A levelling rod holds the wrist of a palletizing robot upright, and pulls or pushes on this stud with up to 10 kN at rest. The stud stands on the outer face of a cast aluminium cheek 40 mm thick. The rod's bearing has a 50 mm bore and is 28 mm wide, with its middle 26 mm out from that face; a washer with an M12 screw clamps it from the free end. Another link sweeps close past the cheek's inner face, so nothing may stand proud there. The yearly number is 300.

The steel is hardly stressed here: 10 kN at 26 mm gives 260 N m, or 12 MPa in a 60 mm section. What needs care is the aluminium round the root.

I therefore make the root 70 mm across and 29 mm long, which leaves an 11 mm floor in the cheek. Shear and tilt together press the seat with about 46 MPa at its edge, which T6 casting alloy bears. The root is 0.08 mm oversize and is pressed in. An M12 thread in its end takes a countersunk screw through the floor, which draws the stud home and stays flush inside.

Outside the cheek, a 60 mm collar 12 mm long sets the bearing's place. The journal is 0.02 mm under 50 mm, so the bearing slides on. It ends half a millimetre short of the bearing's face, so that the washer clamps the ring and not the stud. The stud is turned from tempered 42CrMo4 and blackened.

CAD program (OpenSCAD, mm):

```openscad
// Wrist stud. Z runs from the bearing's middle toward the free end; the cheek's outer face is at z = -26.

$fn = 96;

PRESS = 0.08;
SLIP = 0.02;
UPPER_ROD_Z = 151;
ROD_GAP = 26;
PIN_D = 50;
COLLAR_D = 60;
ROLLER_HALF = 14;
STUD_ROOT = 70;
STUD_FLOOR = 11;
WRIST_CHEEK = [85, UPPER_ROD_Z - ROD_GAP];
WRIST_STUD_DEEP = WRIST_CHEEK[1] - WRIST_CHEEK[0] - STUD_FLOOR;  // the cheek is flat inside, where another link sweeps close past
STUD_END = ROLLER_HALF - 0.5;

lead = 1;  // chamfer on each outer corner
thread_d = 12;
thread_pitch = 1.75;
stud_hole_depth = 22;
root_hole_depth = 28;
eps = 0.01;

// A tapped hole from z = 0 up, with the drill that goes before the tap.
module tapped(d, depth, pitch) {
    drill_d = round((d - pitch + 0.01) * 10) / 10;
    deep = depth + 3 * pitch;
    rotate_extrude()
        polygon([
            [0, -eps],
            [d / 2, -eps],
            [d / 2, depth],
            [drill_d / 2, depth],
            [drill_d / 2, deep],
            [0, deep + 0.3 * drill_d]
        ]);
}

module stud() {
    z0 = -ROD_GAP - WRIST_STUD_DEEP;
    root_r = (STUD_ROOT + PRESS) / 2;
    collar_r = COLLAR_D / 2;
    pin_r = (PIN_D - SLIP) / 2;

    difference() {
        rotate_extrude()
            polygon([
                [0, z0],
                // root, pressed into the cheek
                [root_r - lead, z0],
                [root_r, z0 + lead],
                [root_r, -ROD_GAP - lead],
                [root_r - lead, -ROD_GAP],
                // collar
                [collar_r, -ROD_GAP],
                [collar_r, -ROLLER_HALF - lead],
                [collar_r - lead, -ROLLER_HALF],
                // pin
                [pin_r, -ROLLER_HALF],
                [pin_r, STUD_END - lead],
                [pin_r - lead, STUD_END],
                [0, STUD_END]
            ]);

        translate([0, 0, STUD_END])
            mirror([0, 0, 1])
                tapped(thread_d, stud_hole_depth, thread_pitch);

        translate([0, 0, z0])
            tapped(thread_d, root_hole_depth, thread_pitch);
    }
}

stud();
```
